- Datum: the axis of a 12 mm hinge shaft; x points inboard, y up, with the tray level.
- The part turns that shaft when a link pushes it, and so tips a robot's parcel tray through 60°.
- Shaft: 11.96 mm, with a 4 x 4 x 8 key toward -x whose top stands 7.5 mm from the axis. The key must not rattle.
- Along the shaft there are 12 mm between a circlip and a spacer, and the part must fill them.
- Link: its pin is an ISO 7379 shoulder screw, 8 mm shoulder and M6 thread, 36 mm from the axis at 65° above x. The link runs on the rear side.
- Torque: 11 N·m at work; 30 N·m, or 850 N in the link, if the tray is held down.
- 2,000 a year, indoors.

The key decides the material. At 30 N·m it pushes with 5 kN on a flank of about 8 x 1.8 mm, some 340 MPa. S355 just bears that, and 6061 would yield. At work it is 125 MPa.

The shape is flat, so I have it laser-cut from 15 mm plate and ground on both faces to 12 mm, to fill the space on the shaft. Bore, pin seat and threads are machined in a jig, the keyway is broached, and zinc keeps off rust.

A hub of 14 mm radius leaves 6.2 mm of metal beyond the keyway, enough thread for an M4 set screw that presses on the key and takes out its play. The eye has a 9 mm radius, and tangents join the two. Bending from 850 N is only just over 20 MPa, even across the bore.

On the rear face a counterbore, 8 mm across and 2 mm deep, locates the screw's shoulder, so that the M6 thread doesn't have to. The remaining 10 mm are tapped.

The part in CadQuery (millimetres):

```python
"""Lever."""

import math
import cadquery as cq

HINGE_D = 12
BOSS_R = 14
LEVER_T = 12
LEVER_L = 36
LEVER_ANGLE = 65
PIN_D = 8
PIN_THREAD = 6
EYE_R = 9
PIN_SINK = 2
KEY_W = 4
KEYWAY_TO = 7.8


def polar(radius, degrees, about=(0, 0)):
    return (about[0] + radius * math.cos(math.radians(degrees)), about[1] + radius * math.sin(math.radians(degrees)))


def keyed_bore(length):
    """A 12 mm bore with its keyway toward -x, and the M4 hole of the set screw over the key."""
    bore = cq.Workplane("XY").circle(HINGE_D / 2).extrude(length / 2, both=True)
    keyway = (
        cq.Workplane("XY")
        .box(KEYWAY_TO, KEY_W, length, centered=(False, True, True))
        .translate((-KEYWAY_TO, 0, 0))
    )
    screw = cq.Workplane("ZY").circle(2).extrude(BOSS_R + 1)
    return bore.union(keyway).union(screw)


def lever_outline(length, angle):
    """A hub and an eye, joined by their tangents."""
    flank = math.degrees(math.acos((BOSS_R - EYE_R) / length))
    eye = polar(length, angle)
    hub = [polar(BOSS_R, angle + a) for a in (flank, 180, -flank)]
    tip = [polar(EYE_R, angle + a, eye) for a in (-flank, 0, flank)]
    return (
        cq.Workplane("XY")
        .moveTo(*hub[0])
        .threePointArc(hub[1], hub[2])
        .lineTo(*tip[0])
        .threePointArc(tip[1], tip[2])
        .close()
    )


def keyed_lever(length, angle):
    return lever_outline(length, angle).extrude(LEVER_T / 2, both=True).cut(keyed_bore(LEVER_T))


result = (
    keyed_lever(LEVER_L, LEVER_ANGLE)
    .faces("<Z")
    .workplane(origin=(*polar(LEVER_L, LEVER_ANGLE), -LEVER_T / 2))
    .cboreHole(PIN_THREAD, PIN_D, PIN_SINK)
)
```
